Design the base of a desk box for five motor drives. Datum: floor's top face, on the middle line, in the plane of the motors' front faces; x points to the outlets.

- Drives at y = 0, ±34 and ±68, each with M3 threads at x = 20 and 84. Motor tails reach x = -86.
- Each drive ends at x = 110 with an M5 outlet, 3.3 mm toward negative y and 66.4 mm high. A fitting clamps the wall there.
- A circuit board with its connector ends at x = -138, on six M3 standoffs at (-129, ±33), (-129, ±81), (-107.3, -49) and (-107.3, 53).
- Its connector needs a 41 × 11 mm opening, 13.9 mm high at its centre, with M3 screws at y = ±23.55.
- A U-shaped cover, 204 mm wide inside, slides on from above.
- Four rubber feet, M3.

The contents weigh about 3 kg. Limit with cover and feet: 350 × 250 × 100 mm. Five a year.

One sheet can hold all of this: a floor, two high end walls and two low side flanges. It is laser-cut from 2 mm 5052-H32 and bent. That alloy takes a 2 mm inside radius without cracking, and at five a year no punch or welding jig pays.

The floor is 248 × 200 mm inside. The end walls stand 74 mm high, which leaves 4.8 mm of metal above the outlet holes. The sides are only 20 mm high: enough to stiffen the floor and take clinch nuts for the cover, and low enough to work on the drives from the side. The cover closes the rest.

Reliefs of 4 mm at the corners keep the bends apart, so nothing is welded. The low flanges are bent first and the end walls between them.

Outlet holes are 5.5 mm for an M5 thread, and drive holes 3.4 mm for M3, so the drives can shift a little to line up with the wall. Powder coat finishes it, except under the floor round the ten drive holes. There a 7 mm circle is masked for each screw's serrated lock washer: the grip is short, and the screw could work loose as the coat creeps.

The part in FreeCAD (millimetres):

```python
"""Chassis."""

import math
import FreeCAD as App
import Part
from FreeCAD import Vector

TENDON_D = 0.6
DIGITS = ["index", "middle", "ring", "little", "thumb"]
DRIVE_PITCH = 34
AXIS_Y = 19
HOUSING_SCREWS = (20, 84)
ROLLER_AT = (73, 42)
ROLLER_D = 12
ROLLER_GROOVE = 1
SPOOL_D = 6
CHASSIS_T, CHASSIS_R, CHASSIS_X, CHASSIS_W, CHASSIS_H, FLANGE_H = 2, 2, (-138, 110), 200, 74, 20
RELIEF, MODULE_HOLE, CLINCH_HOLE, FERRULE_HOLE = 4, 3.4, 4.2, 5.5
DSUB_WINDOW = (41, 11)
DSUB_SCREW_Y = 23.55
DSUB_BODY = (12.7, 53, 12.6)
COVER_SCREWS = (-118, 90)
COVER_SCREW_Z = 12
FEET = [(x, y) for x in (-105, 95) for y in (-89, 89)]
BOARD_T = 1.6
BOARD_Z = 6
BOARD_HOLES = [(-129, y) for y in (-81, -33, 33, 81)] + [(-107.3, y) for y in (-49, 53)]

DRIVE_Y = {digit: (k - 2) * DRIVE_PITCH for k, digit in enumerate(DIGITS[::-1])}
WOUND_R = (SPOOL_D + TENDON_D) / 2
ROLLER_R = ROLLER_D / 2 - ROLLER_GROOVE + TENDON_D / math.sqrt(2)  # to the middle of the cord
EXIT_Y = ROLLER_AT[1] + ROLLER_R


def channel(a, b, t, r, rise):
    """The section of a U whose inside runs from a to b along x, open toward +z."""
    edges = []
    for d in (0, t):
        s = (r + d) * math.sqrt(0.5)
        p = [Vector(a - d, 0, rise), Vector(a - d, 0, r), Vector(a + r, 0, -d),
             Vector(b - r, 0, -d), Vector(b + d, 0, r), Vector(b + d, 0, rise)]
        edges += [
            Part.LineSegment(p[0], p[1]).toShape(),
            Part.Arc(p[1], Vector(a + r - s, 0, r - s), p[2]).toShape(),
            Part.LineSegment(p[2], p[3]).toShape(),
            Part.Arc(p[3], Vector(b - r + s, 0, r - s), p[4]).toShape(),
            Part.LineSegment(p[4], p[5]).toShape(),
        ]
    edges.append(Part.LineSegment(Vector(a - t, 0, rise), Vector(a, 0, rise)).toShape())
    edges.append(Part.LineSegment(Vector(b, 0, rise), Vector(b + t, 0, rise)).toShape())
    return Part.Face(Part.Wire(Part.sortEdges(edges)[0]))


HALF_W = CHASSIS_W / 2
WALL_HALF_W, DSUB_Z = HALF_W + CHASSIS_T - 0.5, BOARD_Z + BOARD_T + DSUB_BODY[2] / 2
HOUSING_HOLES = [(x, y) for y in DRIVE_Y.values() for x in HOUSING_SCREWS]

x0, x1 = CHASSIS_X

ends = channel(x0, x1, CHASSIS_T, CHASSIS_R, CHASSIS_H)
ends = ends.translated(Vector(0, RELIEF - HALF_W, 0)).extrude(Vector(0, 2 * (HALF_W - RELIEF), 0))

flanges = channel(-HALF_W, HALF_W, CHASSIS_T, CHASSIS_R, FLANGE_H)
flanges = flanges.rotated(Vector(0, 0, 0), Vector(0, 0, 1), 90).translated(Vector(x0 + RELIEF, 0, 0))
flanges = flanges.extrude(Vector(x1 - x0 - 2 * RELIEF, 0, 0))

walls = [Part.makeBox(CHASSIS_T, 2 * WALL_HALF_W, CHASSIS_H - RELIEF, Vector(x, -WALL_HALF_W, RELIEF))
         for x in (x0 - CHASSIS_T, x1)]
body = ends.multiFuse([flanges] + walls).removeSplitter()

cuts = []
for places, d in ((HOUSING_HOLES + FEET, MODULE_HOLE), (BOARD_HOLES, CLINCH_HOLE)):
    for x, y in places:
        cuts.append(Part.makeCylinder(d / 2, CHASSIS_T + 2, Vector(x, y, -CHASSIS_T - 1)))
for y in DRIVE_Y.values():
    cuts.append(Part.makeCylinder(FERRULE_HOLE / 2, 5, Vector(x1 - 1, y - WOUND_R, AXIS_Y + EXIT_Y), Vector(1, 0, 0)))
for x in COVER_SCREWS:
    cuts.append(Part.makeCylinder(CLINCH_HOLE / 2, 2 * CHASSIS_W, Vector(x, -CHASSIS_W, COVER_SCREW_Z), Vector(0, 1, 0)))

window = Part.makeBox(CHASSIS_T + 2, DSUB_WINDOW[0], DSUB_WINDOW[1],
                      Vector(x0 - CHASSIS_T - 1, -DSUB_WINDOW[0] / 2, DSUB_Z - DSUB_WINDOW[1] / 2))
cuts.append(window.makeFillet(2, [e for e in window.Edges if e.BoundBox.XLength > 1]))
for y in (DSUB_SCREW_Y, -DSUB_SCREW_Y):
    cuts.append(Part.makeCylinder(MODULE_HOLE / 2, CHASSIS_T + 2, Vector(x0 - CHASSIS_T - 1, y, DSUB_Z), Vector(1, 0, 0)))

result = body.cut(cuts)
Part.show(result)
```
